A hotel delivery robot, 3,000 a year, needs a top cover that carries the guest's display and stops the shut bay door from being prised open. Positions are in mm from the floor point midway between the drive wheels: x across, y rearward, z up. The covers below follow a 420 × 490 plan with 80 corners and end at z 896.5. The supporting deck, 2 thick, has its top at z 918, with fixing holes at (±120, 222) and keyholes at (±170, -185), 9 wide with 21 mm mouths, entered by a 14 mm forward slide. The door slides up to shut; its edge then lies at z 924 back to y -200, then falls to 896.5 at y -168; its 2 mm tongue stands 10 higher, 4 behind the front skin. The display's glass, 230 × 124 × 2 over a 214 × 108 body, centres on (0, -32, 963), its rear raised 2.1°. A 12.4 mm lens looks up at (0, -195); its camera is screwed up against z 938 at x ±14. Hands lean on the display with 100 N.

The cover has to locate a display, a camera and a door tongue in one piece, so it is moulded in ABS with 3 mm walls and 1° of draft, or 0.5° on legs, props and ribs; the shallow rebate, window and lens hole are drawn straight.

- **Display:** it lies flush in a rebate 3 mm deep, which takes the glass and 1 mm of tape. The 216 × 110 window passes its body.
- **Hand load:** four hollow props under the rebate end 0.3 mm above the deck. A leaning hand closes that gap and the deck takes the load.
- **Door:** seven ribs at 40 mm pitch stand behind the tongue with 0.5 mm of play. With the front rim they hold it both ways, and their splayed mouths guide it in.
- **Fixing:** the two rear legs take M4 heat-set inserts. The two hook legs reach through the keyholes with a washer screwed to each beforehand, so nothing is left to screw in front; two more legs rest on the deck. The door stands 12 mm open while the cover slides on, since its tongue, when shut, reaches 8.5 mm above the rim's lower edge.

The lower edge follows the door's line at a 1.5 mm seam, which widens down the slope from 1.6 to 2.1 mm.

The model, in build123d:

```python
"""Top cap."""

import functools
import math
from build123d import *

X, Y, Z = Vector(1, 0, 0), Vector(0, 1, 0), Vector(0, 0, 1)
SIDES = (1, -1)
ON_END = (Align.CENTER, Align.CENTER, Align.MIN)
HALF_W, HALF_L, CORNER = 210, 245, 80
WALL = 3  # all covers
RIB = 1.8
ROOT = 0.8
DRAFT = 1
SEAM = 1.5
WRAP = 168  # the door wraps round the front corners as far back as y = -168
DOOR_TOP = 924
CAP_FOOT = 898
CROWN = [(-260, 943, 944), (-220, 944, 952), (-180, 945, 957), (-140, 946, 959), (-100, 947, 960.5), (-60, 948, 962), (-20, 949, 963.5),
         (20, 950, 965), (60, 950, 966), (100, 950, 966), (140, 950, 964), (180, 950, 961), (220, 949, 956), (260, 948, 950)]
CROWN_X = (120, 156)  # the flank between the raised middle and the shoulders
CAP_EDGE = 3
DOOR_CHAMFER_Y = -200  # the door's upper corners are cut back from here
SCREEN_Y, SCREEN_Z, SCREEN_TILT = -32, 963, 2.1
GLASS = (230, 124, 2)
SCREEN_RIM = 7
TAPE = 1
CAMERA_Y, CAMERA_D = -195, 13
CAMERA_Z, CAMERA_SCREW_X = 938, 14
CAP_FEET, CAP_SCREWS = ([(s * 120, y) for s in SIDES] for y in (-185, 222))
CAP_HOOKS = [(s * 170, -185) for s in SIDES]
CAP_PROP, PROP_PLAY = (113, 45), 0.3  # under the screen's rim, from its middle
DOOR_TONGUE = (4, 6)
DOOR_TONGUE_H = 10
DOOR_TONGUE_LEAD = 4
FORKS, FORK_PITCH, FORK_DEEP, FORK_PLAY = 7, 40, 16, 0.5  # ribs of the cap that take the tongue
SHEET = 2
HEAD_DECK_Z = 916
BOSS, PILOT = 7, 2.8  # for 3.5 mm thread-forming screws
INSERT_BOSS, INSERT_HOLE = 8.4, 5  # for M4 heat-set inserts


def slope(degrees):
    return math.tan(math.radians(degrees))


def about(middle, size):
    return middle - size / 2, middle + size / 2


def pins(points, way, d, length, draft=0, mode=Mode.ADD):
    """Round bosses that start at the points with the diameter d and narrow by the draft along way."""
    with Locations(*[Plane(p, z_dir=way).location for p in points]):
        if draft:
            Cone(d / 2, d / 2 - length * slope(draft), length, align=ON_END, mode=mode)
        else:
            Cylinder(d / 2, length, align=ON_END, mode=mode)


def holes(points, way, d, depth, draft=0):
    pins(points, way, d, depth, draft, Mode.SUBTRACT)


def screw_bosses(points, way, length, outside=BOSS, core=PILOT):
    """Cored bosses, from their seats at the points along way into the wall."""
    pins(points, way, outside, length + 1, -0.5)
    holes(points, way, core, length, 0.5)


def tapered(xs, ys, zs, way, draft=DRAFT, radius=0):
    """A box that has its full size at the start and narrows by the draft along way, which is an axis."""
    spans, k = (xs, ys, zs), [abs(v) for v in way].index(1)
    start = [sum(pair) / 2 for pair in spans]
    start[k] = min(spans[k]) if sum(way) > 0 else max(spans[k])
    sizes = [abs(b - a) for a, b in spans]
    with BuildPart() as part:
        with BuildSketch(Plane(tuple(start), x_dir=(X, Y, Z)[(k + 1) % 3], z_dir=way)) as section:
            Rectangle(sizes[(k + 1) % 3], sizes[(k + 2) % 3])
            if radius:
                fillet(section.vertices(), radius)
        extrude(amount=sizes[k], taper=draft)
    return part.part


def prism(inset, zs, draft=0):
    """The robot's plan, drawn in by inset, between two heights."""
    with BuildPart() as part:
        with BuildSketch(Plane.XY.offset(zs[0])):
            RectangleRounded(2 * (HALF_W - inset), 2 * (HALF_L - inset), CORNER - inset)
        extrude(amount=zs[1] - zs[0], taper=draft)
    return part.part


def across(points, half=HALF_W + 50):
    """A side view (y, z), drawn through the whole width."""
    with BuildPart() as part:
        with BuildSketch(Plane.YZ):
            Polygon(*points, align=None)
        extrude(amount=half, both=True)
    return part.part


def grid(middle, a, b):
    """The four corners of a hole pattern."""
    return [(middle[0] + s * a / 2, middle[1] + t * b / 2) for s in SIDES for t in SIDES]


def at_z(points, z):
    return [(x, y, z) for x, y in points]


SCREEN = Location((0, SCREEN_Y, SCREEN_Z), (SCREEN_TILT, 0, 0))


@functools.cache
def crown(drop):
    """All that lies under the cap's top, lowered by drop: a raised middle, an S-shaped flank and a shoulder on each side."""
    flat, foot, edge, floor = *CROWN_X, HALF_W + 10, CAP_FOOT - 20
    with BuildPart() as body:
        for y, rim, top in CROWN:
            shoulder = rim + (top - rim) / 4
            fall = Vector(edge - foot, rim - shoulder).normalized()
            with BuildSketch(Plane.XZ.offset(-y)):
                with BuildLine():
                    Line((-flat, top - drop), (flat, top - drop))
                    for s in SIDES:
                        Bezier((s * flat, top - drop), (s * (flat + 14), top - drop), (s * (foot - 14 * fall.X), shoulder - 14 * fall.Y - drop), (s * foot, shoulder - drop))
                        Polyline((s * foot, shoulder - drop), (s * edge, rim - drop), (s * edge, floor))
                    Line((-edge, floor), (edge, floor))
                make_face()
        loft()
    return body.part


def cap_body(inset, edge=0):
    with BuildPart() as body:
        add(prism(inset, (CAP_FOOT, CAP_FOOT + 100), DRAFT))
        add(crown(inset), mode=Mode.INTERSECT)
        if edge:
            walls = [f for f in body.faces() if f.geom_type in (GeomType.PLANE, GeomType.CONE) or abs(f.normal_at().Z) < 0.1]
            fillet([e for e in ShapeList(walls).edges() if e.bounding_box().min.Z > DOOR_TOP], edge)
    return body.part


def door_line(gap):
    """The door's upper edge in the side view, moved out by gap, and by up to 1.4 times as much on the slope."""
    return [(-HALF_L - 50, DOOR_TOP + gap), (DOOR_CHAMFER_Y + gap / 2, DOOR_TOP + gap), (-WRAP + gap, CAP_FOOT - SEAM + gap)]


def cap_forks():
    """With the cap's rim they hold the shut door's tongue both ways; their mouths are splayed."""
    rim, foot, top = -HALF_L + WALL, DOOR_TOP + SEAM + 0.5, DOOR_TOP + DOOR_TONGUE_H + 2
    back = -HALF_L + DOOR_TONGUE[1] + FORK_PLAY
    with BuildPart() as forks:
        with GridLocations(FORK_PITCH, 0, FORKS, 1):
            add(tapered(about(0, RIB), (rim - 0.5, -HALF_L + FORK_DEEP), (foot, foot + 24), -Z, DRAFT / 2))
        add(crown(WALL / 2), mode=Mode.INTERSECT)
        add(across([(rim - 1, foot), (back + DOOR_TONGUE_LEAD / 2, foot), (back + 0.1, foot + DOOR_TONGUE_LEAD), (back, top), (rim - 1, top)]), mode=Mode.SUBTRACT)
    return forks.part


deck = HEAD_DECK_Z + SHEET
with BuildPart() as cap:
    add(cap_body(0, CAP_EDGE))
    add(cap_body(WALL, ROOT), mode=Mode.SUBTRACT)
    add(across([*door_line(SEAM), (-WRAP + SEAM, CAP_FOOT - 5), (-HALF_L - 50, CAP_FOOT - 5)]), mode=Mode.SUBTRACT)
    # the screen lies flush in a rebate
    seat = Plane(SCREEN).offset(-GLASS[2] - TAPE)
    with BuildSketch(seat.offset(-2.5)):
        RectangleRounded(GLASS[0] + 6, GLASS[1] + 6, 6)
    extrude(amount=3.5, dir=Z)
    with BuildSketch(seat):
        RectangleRounded(GLASS[0] + 1, GLASS[1] + 1, 3.5)
    extrude(amount=10, dir=Z, mode=Mode.SUBTRACT)
    with BuildSketch(seat):
        RectangleRounded(GLASS[0] - 2 * SCREEN_RIM, GLASS[1] - 2 * SCREEN_RIM, 2)
    extrude(amount=10, dir=-Z, mode=Mode.SUBTRACT)
    holes([(0, CAMERA_Y, deck)], Z, CAMERA_D, 60)
    # props that bear a hand on the screen, and legs on the head deck: screwed behind, hooked in front
    for x, y in grid((0, 0), 2 * CAP_PROP[0], 2 * CAP_PROP[1]):
        top = seat.offset(-2.5).from_local_coords((x, y))
        screw_bosses([(top.X, top.Y, deck + PROP_PLAY)], Z, top.Z - deck - PROP_PLAY, 9, 6.4)
    with BuildPart(mode=Mode.PRIVATE) as legs:
        screw_bosses(at_z(CAP_SCREWS + CAP_FEET, deck) + at_z(CAP_HOOKS, HEAD_DECK_Z - PROP_PLAY), Z, 50, INSERT_BOSS, INSERT_HOLE)
        screw_bosses([(s * CAMERA_SCREW_X, CAMERA_Y, CAMERA_Z) for s in SIDES], Z, 30)
        add(crown(WALL / 2), mode=Mode.INTERSECT)
    add(legs.part)
    add(cap_forks())

result = cap.part
```
